A drone's battery pack needs a cover over its cells and electronics. Positions are from the middle of the pack's front end, at the underside; y runs back, z up, in mm.

- Base plate: 62.8 x 248.8 x 1.8, from y 2.1, closing the underside; 2.9 tapping screws come up at x ±28, y 5.5 and 247.5.
- Cells: 61 x 222, from y 20, top at z 39.6. They swell, so nothing hard may come within 5 above them. A foam pad on top of them, 31 x 90 and 7 thick when free, centred at y 82.5, is squeezed by the cover and holds them down.
- Circuit board: upright, 54 wide, y 10.5 to 12, up to z 38; its side edges need holding.
- Power outlet: 20 x 7 with round ends, through the front at z 5.8.
- Charge gauge: body 26 x 4, through the top at y 152.
- Pull grip: foot of 15 diameter, tapped M3, on top at y 48. The 1.3 kg pack is dragged out by it.
- A second pack lies alongside, at 68 pitch.
- Rough handling; 300 a year.

The neighbour at 68 mm pitch limits the width to 67, which leaves 1.8 mm walls and 1.2 mm beside the cells. The corner blocks inside have free space above them, and the front face has a recess 0.6 mm deep. A mould would need slides for both, so at 300 a year I print it in PA12 powder.

The height follows from the cells. Their top is at 39.6, they need 5 mm, and the roof under the grip is 2.4 thick. That roof lies in a recess 1 mm deep, which makes the case 48 high. The grip's screw comes from inside, and 2.4 mm takes its countersunk head flush, so no metal stands toward the cells.

Two guides at the front hold the circuit board's edges in a 1.9 mm slot. Corner blocks, 8 mm square and 14 high, give the tapping screws 12 mm of depth. The outlet's opening runs down to the open edge, so the case drops over the finished electronics. Outer edges are rounded by 1 mm, except round the open side.

The part in CadQuery (millimetres):

```python
"""Pack case."""

import cadquery as cq

CLEAR = {3: 3.4, 4: 4.5, 6: 6.6, 10: 10.5}
SINK_D = 6.8
PILOT = 2.3
GAP, SEAM = 0.2, 0.3  # between printed pieces and their neighbours: small ones, and long ones
PACK = (67, 253, 48)
PACK_WALL = 1.8
RECESS, RECESS_Y, STUD_Y, GAUGE_Y = (31, 95, 1), 82.5, 48, 152
STUD_ROOF = 2.4
GUARD_Y = (10.5, 12)
PLUG = (20, 7)
PLUG_Z = 5.8
GUARD_HALF = 27
GUARD_TOP = 38
GAUGE, PACK_SCREWS = (26, 4), [(side * 28, y) for side in (1, -1) for y in (5.5, PACK[1] - 5.5)]
SIDES = (1, -1)


def block(x, y, z):
    size = (abs(x[1] - x[0]), abs(y[1] - y[0]), abs(z[1] - z[0]))
    return cq.Workplane("XY", origin=(sum(x) / 2, sum(y) / 2, sum(z) / 2)).box(*size)


def about(size, middle=0):
    return middle - size / 2, middle + size / 2


def front_pad(z, width, height, radius, depth):
    """A rounded rectangle, extruded from the front face into the case."""
    return (
        cq.Workplane("XZ", origin=(0, 0, z))
        .rect(width, height)
        .extrude(-depth)
        .edges("|Y")
        .fillet(radius)
    )


def make_pack_case():
    (width, long, high), wall = PACK, PACK_WALL
    case = block(about(width), (0, long), (0, high)).edges("|Z or >Z").fillet(1)
    case = case.cut(block(about(width - 2 * wall), (wall, long - wall), (0, high - wall)))

    case = case.union(
        block(about(RECESS[0] + 4), about(RECESS[1] + 4, RECESS_Y), (high - STUD_ROOF - RECESS[2], high - wall))
    )
    recess = (
        cq.Workplane("XY", origin=(0, RECESS_Y, high))
        .rect(*RECESS[:2])
        .extrude(-RECESS[2])
        .edges("|Z")
        .fillet(2)
    )
    case = case.cut(recess)
    case = case.cut(front_pad(28, 54, 28, 2, 0.6))

    # the screw's head lies flush, away from the cells
    stud = cq.Plane(origin=(0, STUD_Y, high - RECESS[2] - STUD_ROOF), xDir=(1, 0, 0), normal=(0, 0, -1))
    case = case.copyWorkplane(cq.Workplane(stud)).cskHole(CLEAR[3], SINK_D, 90, depth=STUD_ROOF + 1)

    case = case.cut(block(about(GAUGE[0] + 2 * GAP), about(GAUGE[1] + 2 * GAP, GAUGE_Y), (high - wall, high)))
    case = case.cut(
        front_pad(PLUG_Z - PLUG[1] / 2 - 2, PLUG[0] + 2 * GAP, 2 * (PLUG[1] + 2 + GAP), PLUG[1] / 2 + GAP, wall)
    )

    for side in SIDES:  # guides that hold the protection board's edges
        case = case.union(
            block(
                (side * (GUARD_HALF - 2), side * (width / 2 - wall)),
                (GUARD_Y[0] - 2, GUARD_Y[1] + 2),
                (wall + SEAM, high - wall),
            )
        )
    case = case.cut(
        block(about(2 * (GUARD_HALF + SEAM)), (GUARD_Y[0] - GAP, GUARD_Y[1] + GAP), (0, GUARD_TOP + GAP))
    )

    for x, y in PACK_SCREWS:  # corner blocks
        case = case.union(block(about(8, x), about(8, y), (wall, wall + 14)))
    pilots = cq.Workplane("XY", origin=(0, 0, wall)).pushPoints(PACK_SCREWS).circle(PILOT / 2).extrude(12)
    return case.cut(pilots)


result = make_pack_case()
```
